Front half of a toy robot's head, which a child turns by hand. Datum: the neck's axis, at the top face of its seat in the torso; z up.

- Seat: a 13.6 mm bore, 3.8 mm deep, split lengthwise so that it closes round the neck. Below it is a round room of 10.6 mm radius, 4 mm deep.
- In the rear of that room a fixed block, from 8.75 mm radius outward, is to end the turn at ±45°.
- An O-ring, 11 × 1.5 mm, gives the friction that holds the pose.
- Two 0.9 mm wires pass through the neck.
- The rear half meets it in the plane of the axis. One screw, 2.3 × 8, comes from behind at z = 9.5.
- A visor goes in from behind. Half its outline: (0, 15.1), (9.7, 15.3), (11.7, 26.2), (4.9, 29.8), (2.8, 28.7), the last four corners rounded to 3.2, 2.4, 1.5 and 1 mm; its rim is 0.9 mm wider.
- The head's top is at z = 36.9.
- A child may twist with 0.45 N m.

Since the torso closes round the neck, the neck can be moulded on, half on each part of the head. I use ABS with 1.5 mm walls, parted in the plane of the axis, so that the groove and flange of the neck need no slides.

The journal is 13.3 mm. A groove, 11 mm at its floor and 2 mm wide, leaves 1.3 mm for the 1.5 mm ring, a squeeze of 13%. The 8.4 mm bore passes the wires and leaves 1.3 mm of wall under the groove.

Below the seat this half has a flange of 10.4 mm radius. Its two ends meet the block at ±45°. A twist of 0.45 N m at 9.5 mm is 47 N, on about 3 mm²: some 15 MPa.

One post with a spigot takes the screw, which holds the halves together, two pegs locate the rear half, and lips along the sides keep the walls flush and cover the seam. The visor's opening is cut with a small gap, and the wall round it holds back the visor's rim.

The model, in build123d:

```python
"""Head front. The neck's axis is the z axis, but z counts from the floor under the robot: the brief's datum is at z = 173.1. The face looks toward -y."""

import math
from bisect import bisect
from functools import cache
from itertools import accumulate
from build123d import *

def oblong(u0, u1, v0, v1, radius=0):
    return [(u0, v0, radius), (u1, v0, radius), (u1, v1, radius), (u0, v1, radius)]


def flipped(corners):
    return [(-u, *rest) for u, *rest in reversed(corners)]


def both(corners):
    """A symmetric outline, or set of places, from its half at +u."""
    return [*corners, *flipped([c for c in corners if c[0]])]


WALL = 1.5
DRAFT = 1.5  # degrees on outer walls
PIN_DRAFT = 0.6  # degrees on posts, ribs and bores
PLAY = 0.2  # across a moulded running fit
LIP_T, LIP_STEP, LIP_H, LIP_PLAY = 1, 0.45, 1, 0.08  # a seam's lip, and the step for it in the other half's wall
FAR = 40  # a boss drawn this long has reached its wall
SCREW_L = 8
PILOT_D = 1.8
CLEAR_D = 2.6
POST_D, SPIGOT_D, SPIGOT_H = 4.6, 3.8, 1
WELL_D, WELL_BOSS_D, WELL_FLOOR = 4.9, 7, 2.6
PEG_D, PEG_HOLE_D, PEG_H, PEG_BOSS_D = 1.6, 1.9, 2.5, 3.9
RING_BORE = 11
RING_GROOVE = 2
JOURNAL_D = 13.3
FLANGE_D = 17
HEAD_ROWS = ((176.3, 9.8, -10.5, 9.8, 0.58), (178.3, 12.4, -13.4, 12, 0.58), (183, 14.2, -15.3, 14.8, 0.6), (190, 14.8, -16, 16.3, 0.6),
             (197, 14.3, -15.2, 15.6, 0.6), (202, 12.5, -12.8, 13.2, 0.58), (205.8, 9, -9, 9.5, 0.56), (208, 3.6, -3.6, 4, 0.55))
EAR_Z = 187.6
EAR = ((0, 12.5), (7.8, 12.5), (7.2, 15.1), (5.7, 15.4), (5.4, 16.4), (4.7, 16.85), (0, 17.1))  # radius, x
EAR_FIN, EAR_FIN_Y = ((10, 190), (16.1, 190), (14.6, 202.6, 1.2), (9, 203.4)), 2.4
CREST_ROOT, CREST_TIP, CREST_Y = oblong(-6.6, 6.6, 204.5, 210, 2.2), oblong(-5, 5, 207.2, 209.5, 0.9), 9.8
CREST_TAIL, CREST_TAIL_Y = oblong(-4.6, 4.6, 203.6, 206.6, 0.9), 8.6
FACE_PLATE, FACE_PROUD = ((0, 177.2), (9.6, 178.4, 1.5), (12.9, 191, 6), (13, 199.5, 3), (7, 205.6), (4.4, 205.6), (0, 204.2, 4)), 0.5
CHIN, CHIN_Y = ((3.3, 179.6, 0.6), (2.4, 185.7, 1.2)), -16.9
VISOR = ((0, 188.2), (9.7, 188.4, 3.2), (11.7, 199.3, 2.4), (4.9, 202.9, 1.5), (2.8, 201.8, 1))
LAMP_Z = 196.5
LAMP_Y = -6
LENS_POSTS, LENS_POST_D = both([(6.2, LAMP_Z)]), 2.6
HEAD_SCREWS, HEAD_PEGS, HEAD_LIPS = [(0, 182.6)], both([(9.6, 182.6)]), [(184.5, 204)]
NECK_D, NECK_BORE_D, NECK_SEAT_Z, NECK_SEAT_H = 19.4, 8.4, 173.1, 3.8
NECK_RING_Z = NECK_SEAT_Z - NECK_SEAT_H / 2
NECK_FLANGE_T = 2
NECK_STOP_R = 10.4


def point(axis, along, u, v):
    """The point at that place along the axis; u and v are the other two coordinates, in the order x, y, z."""
    place = [u, v]
    place.insert("XYZ".index(axis), along)
    return Vector(*place)


def slope(degrees):
    return math.tan(math.radians(degrees))


def outline(corners, axis, along, grow=0):
    """A closed outline square to the axis through corners (u, v) or (u, v, radius), moved outward by grow."""
    spots = [Vector(*c[:2]) for c in corners]
    hand = math.copysign(1, sum(a.cross(b).Z for a, b in zip(spots, spots[1:] + spots[:1])))
    runs = []
    for k, corner in enumerate(corners):
        come, go = (spots[k] - spots[k - 1]).normalized(), (spots[(k + 1) % len(spots)] - spots[k]).normalized()
        out = Vector(come.Y + go.Y, -come.X - go.X) * (hand / (1 + come.dot(go)))
        tip, convex = spots[k] + out * grow, math.copysign(1, come.cross(go).Z * hand)
        if len(corner) > 2 and corner[2]:
            radius = max(corner[2] + grow * convex, 0.2)
            back = radius * math.sqrt((1 - come.dot(go)) / (1 + come.dot(go)))
            runs.append([tip - come * back, tip - (out - out.normalized()) * (radius * convex), tip + go * back])
        else:
            runs.append([tip])
    runs, edges = [[point(axis, along, p.X, p.Y) for p in run] for run in runs], []
    for run, following in zip(runs, runs[1:] + runs[:1]):
        if len(run) > 1:
            edges.append(Edge.make_three_point_arc(*run))
        if (following[0] - run[-1]).length > 1e-5:
            edges.append(Edge.make_line(run[-1], following[0]))
    return Wire(edges)


def prism(corners, axis, start, end, draft=0, grow=0):
    """The outline drawn along the axis; it narrows from start to end by the draft."""
    first = outline(corners, axis, start, grow)
    if not draft:
        return Solid.extrude(Face(first), point(axis, end - start, 0, 0))
    return Solid.make_loft([first, outline(corners, axis, end, grow - abs(end - start) * slope(draft))], ruled=True)


def turned(profile, axis, at=(0, 0), side=0):
    """The profile (radius, place along the axis) revolved about the axis through at; with side, only the half toward -y or +y."""
    radial = Vector(0, 0, 1) if axis == "X" else Vector(1, 0, 0)
    way = point(axis, 1, 0, 0)
    face = Face(Wire.make_polygon([point(axis, along, *at) + radial * r for r, along in profile]))
    return Solid.revolve(face, 180 if side else 360, Axis(point(axis, 0, *at), way * (way.cross(radial).Y * side or 1)))


def pin(axis, at, start, end, d, draft=0, lead=0):
    """A round pin or hole of diameter d at start, which narrows toward end by the draft; lead chamfers that end."""
    tip = d / 2 - abs(end - start) * slope(draft)
    nose = [(tip, end - math.copysign(lead, end - start)), (tip - lead, end)] if lead else [(tip, end)]
    return turned([(0, start), (d / 2, start), *nose, (0, end)], axis, at)


def even(rows, count):
    """That many rows at even steps, on curves that pass through the given rows and never overshoot them."""
    steps = [math.hypot(b[0] - a[0], max(abs(v - u) for u, v in zip(a[1:5], b[1:5]))) for a, b in zip(rows, rows[1:])]
    rates = [[(v - u) / h for u, v in zip(a, b)] for a, b, h in zip(rows, rows[1:], steps)]
    slopes = [rates[0], *([2 * p * q / (p + q) if p * q > 0 else 0 for p, q in zip(a, b)] for a, b in zip(rates, rates[1:])), rates[-1]]
    starts, out = [0, *accumulate(steps)], []
    for i in range(count):
        run = i * starts[-1] / (count - 1)
        k = min(bisect(starts, run), len(steps)) - 1
        t, h = (run - starts[k]) / steps[k], steps[k]
        out.append([(1 + 2 * t) * (1 - t) ** 2 * a + t * (1 - t) ** 2 * h * p + t * t * (3 - 2 * t) * b + t * t * (t - 1) * h * q
                    for a, b, p, q in zip(rows[k], rows[k + 1], slopes[k], slopes[k + 1])])
    return out


def sunk(rows, depth):
    """The rows of the surface that lies depth under the given one, or over it if depth is negative."""
    fine, first, last = even(rows, 400), rows[0][0], rows[-1][0]
    out = []
    for row in even(rows, min(max(round((last - first) / 2.4), 3 * len(rows) // 2), 42)):
        along = first + depth + (row[0] - first) * (last - first - 2 * depth) / (last - first)
        if depth > 0:  # as far as a ball of that radius can roll inside
            near = [(r, math.sqrt(depth**2 - (r[0] - along) ** 2)) for r in fine if abs(r[0] - along) < depth]
            sizes = [way * min(way * r[i] - reach for r, reach in near) for i, way in zip((1, 2, 3, 4), (-1, 1, -1, 1))]
        else:
            sizes = [row[i] - way * depth for i, way in zip((1, 2, 3, 4), (-1, 1, -1, 1))]
        out.append((along, *sizes, row[5]))
    return out


@cache
def body(rows, pull, side, parting=0, depth=0, along="Z", rake=0, crown=None, full=None, end_draft=DRAFT):
    """A sculpted body through rows (place along, low and high on the other two axes, fullness: 0.55 an ellipse, 1 nearly square).
    side -1 or 1 gives the half that is drawn from the mould that way along pull, with draft all round; 0 gives the whole.
    The parting lies at parting + rake x place. depth: the surface that far under the skin. crown: where across it stands highest.
    end_draft: how far its two end faces lean."""
    across = next(a for a in "XYZ" if a not in (along, pull))
    rows, sections, rims = sunk(rows, depth), [], []
    for k, (place, *sizes, fullness) in enumerate(rows):
        (a0, a1), (p0, p1) = (sizes[:2], sizes[2:]) if across < pull else (sizes[2:], sizes[:2])
        mid, top, pulls = parting + rake * place, (a0 + a1) / 2 if crown is None else crown, full or fullness
        tilt = slope(end_draft) * (1 - 2 * k / (len(rows) - 1)) ** 3 * abs(side)
        spot = lambda a, p: Vector(**{along: place + tilt * abs(p - mid), across: a, pull: p})
        edges = []
        for high, ends in [(p1, (a0, a1))] * (side >= 0) + [(p0, (a1, a0))] * (side <= 0):
            for end, way in zip(ends, (1, -1)):
                lean = math.copysign(min(slope(DRAFT) * pulls * abs(high - mid), (1 - pulls) * abs(top - end)), top - end)
                poles = [spot(end, mid), spot(end + lean, mid + pulls * (high - mid)), spot(top + pulls * (end - top), high), spot(top, high)]
                edges.append(Edge.make_bezier(*poles[::way]))
        sections.append(Wire(edges))
        rims.append((spot(a0, mid), spot(a1, mid)))
    if not side:
        return Solid.make_loft(sections)
    skin, bases = Shell.make_loft(sections), [Edge.make_line(*rims[0]), Edge.make_line(*rims[-1])]
    flat = [e for e in skin.edges() if abs(getattr(e @ 0.5, pull) - parting - rake * getattr(e @ 0.5, along)) < 1e-4]
    caps = [Face(Wire([*section.edges(), base])) for section, base in zip((sections[0], sections[-1]), bases)]
    solid = Solid(Shell([*skin.faces(), *caps, Face(Wire([*flat, *bases]))]))
    return solid if solid.volume > 0 else Solid(solid.wrapped.Complemented())


def centred(rows):
    """Rows (z, half width, front, back, fullness) of a body that is symmetric about x = 0."""
    return tuple((z, -half, half, front, back, fullness) for z, half, front, back, fullness in rows)


def bosses(axis, spots, face, side, d):
    """Round bosses that stand with their ends at face and widen toward their wall on that side."""
    return [pin(axis, at, face, face + side * FAR, d, -PIN_DRAFT) for at in spots]


def spigots(axis, spots, face, side, d=SPIGOT_D, high=SPIGOT_H, draft=0):
    return [pin(axis, at, face + side * 0.5, face - side * high, d, draft, 0.3) for at in spots]


def pilots(axis, spots, face, side, d=PILOT_D, deep=SCREW_L - WELL_FLOOR + 1.2):
    return [pin(axis, at, face - side * 2, face + side * deep, d + 0.04, PIN_DRAFT) for at in spots]


def wells(axis, spots, face, side, d=WELL_D):
    """The holes in which the screws' heads lie."""
    return bosses(axis, spots, face + side * WELL_FLOOR, side, d)


def sockets(axis, spots, face, side):
    """The seats for the other half's spigots, with the screws' clearance holes."""
    seat, floor = (SPIGOT_D + PLAY) / 2, face + side * (SPIGOT_H + 0.1)
    profile = [(0, face - side), (seat, face - side), (seat, floor), (CLEAR_D / 2, floor), (CLEAR_D / 2, face + side * (WELL_FLOOR + 0.5)), (0, face + side * (WELL_FLOOR + 0.5))]
    return [turned(profile, axis, at) for at in spots]


def peg_holes(axis, spots, face, side):
    return pilots(axis, spots, face, side, PEG_HOLE_D, PEG_H + 0.5)


def seam_lips(rows, wall, pull, parting, spans, form="lip", edges=(-1, 1)):
    """A "lip" stands over the seam, from the half at -y or +x, on a "bead" inside that half's wall; the other half has a "step" for it."""
    side, play, strips = 1 if pull == "Y" else -1, LIP_PLAY * (form == "step"), []
    start, end = (0, -FAR / 3) if form == "bead" else (-0.3 * (form == "step"), LIP_H + 2 * play)
    for low, high in spans:
        room = [list(row) for row in sunk(rows, wall) if low <= row[0] <= high]
        room[0][0], room[-1][0] = room[0][0] - play, room[-1][0] + play
        for way in edges:
            column, lean = (1 if pull == "Y" else 3) + (way > 0), -way * abs(end) * slope(DRAFT) * (form == "bead")
            a, b = ([point(pull, parting + side * start, row[column] + way * out, row[0]) for row in room] for out in (LIP_STEP - LIP_T, LIP_STEP + play))
            strip = Face(Wire([Edge.make_spline(a), Edge.make_line(a[-1], b[-1]), Edge.make_spline(b), Edge.make_line(b[0], a[0])]))
            strips.append(Solid.extrude(strip, point(pull, side * (end - start), lean, 0)))
    return strips


def head_body(side, depth=0):
    return body(centred(HEAD_ROWS), "Y", side, depth=depth)


@cache
def head_outside(side):
    top, under = NECK_SEAT_Z + 0.15, NECK_SEAT_Z - NECK_SEAT_H - 0.15
    groove = [(JOURNAL_D / 2, NECK_RING_Z + RING_GROOVE / 2 + 0.05), (RING_BORE / 2, NECK_RING_Z + RING_GROOVE / 2),
              (RING_BORE / 2, NECK_RING_Z - RING_GROOVE / 2), (JOURNAL_D / 2, NECK_RING_Z - RING_GROOVE / 2 - 0.05)]
    flange = NECK_STOP_R if side < 0 else FLANGE_D / 2
    neck = [(0, top + 5), (NECK_D / 2, top + 5), (NECK_D / 2, top + 0.1), (JOURNAL_D / 2, top), *groove,
            (JOURNAL_D / 2, under), (flange, under - 0.09), (flange, under - NECK_FLANGE_T), (0, under - NECK_FLANGE_T - 0.3)]
    with BuildPart() as head:
        add(head_body(side))
        if side < 0:
            add(head_body(side, -FACE_PROUD) & prism(both(FACE_PLATE), "Y", -3, -FAR / 2, DRAFT))
            add(prism(both(CHIN), "Y", -10, CHIN_Y, DRAFT))
        add(turned(neck, "Z", side=side))
        for way in (1, -1):
            add(turned([(r, way * x) for r, x in EAR], "X", (0, EAR_Z), side))
        for fin in (EAR_FIN, flipped(EAR_FIN)):
            add(prism(fin, "Y", 0, side * EAR_FIN_Y, 8))
        add(Solid.make_loft([outline(CREST_ROOT, "Y", 0), outline(CREST_TIP, "Y", -CREST_Y) if side < 0 else outline(CREST_TAIL, "Y", CREST_TAIL_Y)], ruled=True))
        if side < 0:
            add(spigots("Y", HEAD_SCREWS, 0, side) + spigots("Y", HEAD_PEGS, 0, side, PEG_D, PEG_H))
            add(seam_lips(centred(HEAD_ROWS), WALL, "Y", 0, HEAD_LIPS))
        else:
            add(wells("Y", HEAD_SCREWS, 0, side), mode=Mode.SUBTRACT)
            add([pin("Y", at, 0.5, LAMP_Y + 0.05, LENS_POST_D, PIN_DRAFT) for at in LENS_POSTS])
    return head.part


@cache
def head_inside(side):
    bore = [(0, NECK_SEAT_Z - 8.5), (NECK_BORE_D / 2, NECK_SEAT_Z - 6.5), (NECK_BORE_D / 2, NECK_SEAT_Z + 1.7), (NECK_D / 2 - 1.7, NECK_SEAT_Z + 2), (NECK_D / 2 - 1.7, NECK_SEAT_Z + 5.6), (0, NECK_SEAT_Z + 5.6)]
    with BuildPart() as room:
        add(head_body(side, WALL))
        add(turned(bore, "Z", side=side))
        add(bosses("Y", HEAD_PEGS, 0, side, PEG_BOSS_D), mode=Mode.SUBTRACT)
        if side < 0:
            add(bosses("Y", HEAD_SCREWS, 0, side, POST_D) + seam_lips(centred(HEAD_ROWS), WALL, "Y", 0, HEAD_LIPS, "bead"), mode=Mode.SUBTRACT)
            add(pilots("Y", HEAD_SCREWS, 0, side))
            add(prism(both(VISOR), "Y", -1, -FAR / 2, PIN_DRAFT, 0.25))
        else:
            add(bosses("Y", HEAD_SCREWS, 0, side, WELL_BOSS_D) + bosses("Y", LENS_POSTS, 0, side, LENS_POST_D + 0.3), mode=Mode.SUBTRACT)
            add(sockets("Y", HEAD_SCREWS, 0, side) + peg_holes("Y", HEAD_PEGS, 0, side))
            add(seam_lips(centred(HEAD_ROWS), WALL, "Y", 0, HEAD_LIPS, "step"))
    return room.part


outside = head_outside(-1)
inside = head_inside(-1)

with BuildPart() as piece:
    add(outside)
    add(inside, mode=Mode.SUBTRACT)

result = piece.part
```
